This part holds the wearer's right upper arm and slides along a support bar on its outer side. The datum is the arm's axis at the cuff's middle. A ball rail, 9 mm wide and 100 mm long, lies from 103 to 3 mm toward the shoulder, with its underside 62 mm from the axis and five M3 screws at 20 mm pitch. On the rail's carriage, which is 39.9 mm long and reaches in to 64 mm off the axis, sits a plate, 40 mm long and 27 mm wide, from 72 to 78 mm off the axis; it must travel 60 mm and be stopped at both ends, under a bar at 78 mm. The arm's removable padding has an outer radius of 53 mm, with 2 mm of touch tape on it. A 25 mm strap leaves the padding behind the rail, goes round the arm and ends on a closed loop of 4 mm elastic cord in front, which the wearer unhooks by hand. A raised arm rests its rear on the part with 41 N, and 100 N at worst. Sweat is constant; 1,000 are needed a year.

A curved shell, a rail seat, stops and a hook in one piece call for moulding. Glass-filled nylon is stiff enough and stands sweat.

The shell is 3 mm thick on a 55 mm inner radius, which leaves room for padding and tape. It wraps 70 degrees round the rear of the arm, where a raised arm rests. Even 100 N at the wing's tip, with a lever of 41 mm to the strap's slot and at least 43 mm of width beside it, gives 4.1 N m / 64.5 mm³ = 64 MPa.

A spine along the outside holds the rail in a pocket 28 mm wide and 100.2 mm long. The pocket's ends are meant as the plate's stops, but miss that as long as the plate is 40 mm long. With their draft the pocket is 100.76 mm long at the plate's underside but 100.48 mm at the carriage's foot, so with a 40 mm plate the 39.9 mm carriage strikes 0.09 mm before the plate, and its end caps take the blow. The plate's designer is therefore asked for a length of 40.5 ± 0.1 mm. At 40.5 mm the plate strikes first, by 0.16 mm, and still runs 60.26 mm. The rail stands on five 8 mm bosses, joined to the walls by 2 mm ribs and bored for M3 inserts.

A slot 27 mm wide passes the strap. In front, a cleat with a lip that overhangs by 2.6 mm snaps over the cord. The room under the lip is cored from the arm's side, so the mould needs no slide there. Walls have 1 degree of draft.

CAD program (CadQuery, mm):

```python
"""Right cuff shell. x runs toward the elbow, y to the front and z outward; the cuff's middle is at x = 0, and the arm's axis at y = 0, z = -74."""

import math
import cadquery as cq

TELESCOPE_TRAVEL = 60
THRUST_T = 4
BAR_L = 157
BAR_UNDER = THRUST_T
CUFF_NEAR, CUFF_R, LINER_T, SHELL_T, SHELL_W, SHELL_WRAP, RAIL_OUT = 160, 49, 4, 3, 70, 70, 62
RAIL_PITCH = 20
SLIDE_H = 10
MOUNT_L = 40  # places the rail; the plate itself is asked for at 40.5, to strike the pocket's ends before the carriage does
MOUNT_T = 6
RAIL_L = MOUNT_L + TELESCOPE_TRAVEL
RAIL_SCREWS = range(RAIL_PITCH // 2, RAIL_L, RAIL_PITCH)
RAIL_START = BAR_L - MOUNT_L - CUFF_NEAR - TELESCOPE_TRAVEL
RAIL_UNDER = BAR_UNDER - MOUNT_T - SLIDE_H
CUFF_IN = RAIL_OUT - RAIL_UNDER
SPINE_TOP, SPINE_WALL, POCKET_W, POCKET_PLAY = BAR_UNDER - 1.5, 2.5, 28, 0.1
DRAFT = 1
INSERT_WALL = 0.5
BOSS_D = 8
RIB_T = 2
CUFF_STRAP_SLOT = (-24, -20)
CORD_D = 4
CORD_AT = 20.5
CLEAT_L, CLEAT_T, CLEAT_H, CLEAT_LIP_L, CLEAT_LIP = 25, 3.5, 3, 12, 2.6
TAPE_T = 1
STRAP_W = 25


def corners(points):
    """For each (x, y) or (x, y, radius) of a closed outline: where its rounding starts, its middle and where it ends."""
    flat, out = [cq.Vector(*p[:2]) for p in points], []
    for k, point in enumerate(points):
        here = flat[k]
        back, on = (flat[k - 1] - here).normalized(), (flat[(k + 1) % len(flat)] - here).normalized()
        radius, half = point[2] if len(point) > 2 else 0, back.getAngle(on) / 2
        if radius:
            reach = radius / math.tan(half)
            middle = here + (back + on).normalized() * (radius * (1 / math.sin(half) - 1))
            out.append((here + back * reach, middle, here + on * reach))
        else:
            out.append((here, None, here))
    return out


def outline(points, z):
    """The wire round a polygon with rounded corners, at height z."""
    turns = corners(points)
    wire = cq.Workplane("XY", origin=(0, 0, z)).moveTo(turns[0][0].x, turns[0][0].y)
    for k, (start, middle, end) in enumerate(turns):
        if k:
            wire = wire.lineTo(start.x, start.y)
        if middle is not None:
            wire = wire.threePointArc((middle.x, middle.y), (end.x, end.y))
    return wire.close().val()


def drafted(points, z0, z1, angle=DRAFT):
    """A prism on that anticlockwise outline at z0, whose sides lean in by angle up to z1."""
    flat, top = [cq.Vector(*p[:2]) for p in points], []
    lean = (z1 - z0) * math.tan(math.radians(angle))
    for k, p in enumerate(points):
        come, go = (flat[k] - flat[k - 1]).normalized(), (flat[(k + 1) % len(flat)] - flat[k]).normalized()
        corner = flat[k] + cq.Vector(0, 0, 1).cross(come + go) * (lean / (1 + come.dot(go)))
        radius = p[2] - lean * math.copysign(1, come.cross(go).z) if len(p) > 2 and p[2] else 0
        top.append((corner.x, corner.y, radius))
    return cq.Workplane(obj=cq.Solid.makeLoft([outline(points, z0), outline(top, z1)], True))


def box_outline(x0, x1, y0, y1, radius=0):
    return [(x0, y0, radius), (x1, y0, radius), (x1, y1, radius), (x0, y1, radius)]


CUFF_AXIS = cq.Plane((0, 0, -CUFF_IN), (0, 0, 1), (1, 0, 0))  # x toward the spine, y toward the back of the arm
LINER_OUT = CUFF_R + LINER_T
SHELL_IN, SHELL_OUT = LINER_OUT + 2 * TAPE_T, LINER_OUT + 2 * TAPE_T + SHELL_T
SHELL_PARTING = SHELL_OUT * math.cos(math.radians(SHELL_WRAP)) - CUFF_IN


def arm_cylinder(radius):
    return cq.Workplane(CUFF_AXIS).workplane(offset=-200).circle(radius).extrude(400)


CORD_Z = math.sqrt((SHELL_OUT + CORD_D / 2) ** 2 - CORD_AT ** 2) - CUFF_IN
CLEAT_FACE, CLEAT_ROOT, CLEAT_THROAT = CORD_AT + CORD_D / 2, CORD_Z - 2 * CORD_D, CORD_Z + CORD_D / 2 + 0.3


def cleat_lip():
    """With its lead-in, which slopes down toward the spine, and solid down to the shell."""
    tip = CLEAT_FACE - CLEAT_LIP
    lip = drafted(box_outline(-CLEAT_LIP_L / 2, CLEAT_LIP_L / 2, tip, CLEAT_FACE + 1), CLEAT_ROOT, CLEAT_THROAT + CLEAT_H)
    return lip.faces(">Z").edges("<Y").chamfer(CLEAT_H - 1)


def rail_pocket():
    """The rail's pocket, with its bosses and ribs."""
    low = SHELL_OUT - CUFF_IN - 2
    wide = POCKET_W / 2 - (SPINE_TOP - low) * math.tan(math.radians(DRAFT))
    pocket = drafted(
        box_outline(RAIL_START - POCKET_PLAY, RAIL_START + RAIL_L + POCKET_PLAY, -wide, wide, 1.5), low, SPINE_TOP + 1, -DRAFT
    ).cut(arm_cylinder(SHELL_OUT))
    for x in RAIL_SCREWS:
        boss = cq.Solid.makeCone(BOSS_D / 2 + 0.2, BOSS_D / 2, RAIL_UNDER - low, cq.Vector(RAIL_START + x, 0, low))
        rib = drafted(box_outline(RAIL_START + x - RIB_T / 2, RAIL_START + x + RIB_T / 2, -POCKET_W, POCKET_W), low, RAIL_UNDER)
        pocket = pocket.cut(cq.Workplane(obj=boss)).cut(rib)
    return pocket


def shell_body():
    """The shell as solid as its outer face makes it, down to the wing's tip."""
    lean = math.tan(math.radians(DRAFT))
    spine, half, slot = POCKET_W / 2 + SPINE_WALL + (SPINE_TOP - SHELL_PARTING) * lean, SHELL_W / 2, STRAP_W / 2 + 1
    top = RAIL_START - SPINE_WALL - (SPINE_TOP - SHELL_PARTING) * lean
    wing = [(-half - 32, -spine + 1), (-half - 22, -spine, 30), (-half, -36, 12), (-half, -SHELL_OUT - 5), (half - 1, -SHELL_OUT - 5), (half - 1, spine - 1), (CLEAT_L / 2, spine - 1),
            (CLEAT_L / 2, CLEAT_FACE + CLEAT_T + 1.5, 2), (-CLEAT_L / 2, CLEAT_FACE + CLEAT_T + 1.5, 2), (-CLEAT_L / 2, spine - 1)]
    inserts = (
        cq.Workplane("XY", origin=(RAIL_START, 0, RAIL_UNDER))
        .pushPoints([(x, 0) for x in RAIL_SCREWS])
        .circle(3 / 2 + INSERT_WALL)
        .extrude(-(RAIL_UNDER + CUFF_IN - SHELL_IN + 0.5))
    )
    low = math.sqrt(SHELL_IN ** 2 - CUFF_STRAP_SLOT[0] ** 2) - CUFF_IN - 1
    return (
        drafted(wing, SHELL_PARTING, SPINE_TOP)
        .intersect(arm_cylinder(SHELL_OUT))
        .union(drafted(box_outline(top, half, -spine, spine, 4.5), SHELL_PARTING, SPINE_TOP))
        .union(drafted(box_outline(1 - CLEAT_L / 2, CLEAT_L / 2 - 1, CLEAT_FACE, CLEAT_FACE + CLEAT_T, 1.5), CLEAT_ROOT, CLEAT_THROAT + CLEAT_H))
        .union(cleat_lip())
        .cut(rail_pocket())
        .cut(inserts)
        .cut(drafted(box_outline(-slot, slot, *CUFF_STRAP_SLOT, 1.5), low, low + 8, -DRAFT))
    )


def shell_room():
    """The arm's side of the shell; the spine's closed end and the room under the cleat's lip are cored from there."""
    low = SHELL_IN - CUFF_IN - 3
    return (
        arm_cylinder(SHELL_IN)
        .union(drafted(box_outline(RAIL_START + RAIL_L + SPINE_WALL + 0.5, SHELL_W / 2 - SPINE_WALL - 1, -POCKET_W / 2, POCKET_W / 2, 2), low, SPINE_TOP - SPINE_WALL))
        .union(drafted(box_outline(-CLEAT_LIP_L / 2 - 0.5, CLEAT_LIP_L / 2 + 0.5, CLEAT_FACE - CLEAT_LIP - 0.5, CLEAT_FACE + 0.4), CLEAT_ROOT - 1, CLEAT_THROAT))
    )


def make_right_cuff_shell():
    return shell_body().cut(shell_room())


result = make_right_cuff_shell()
```
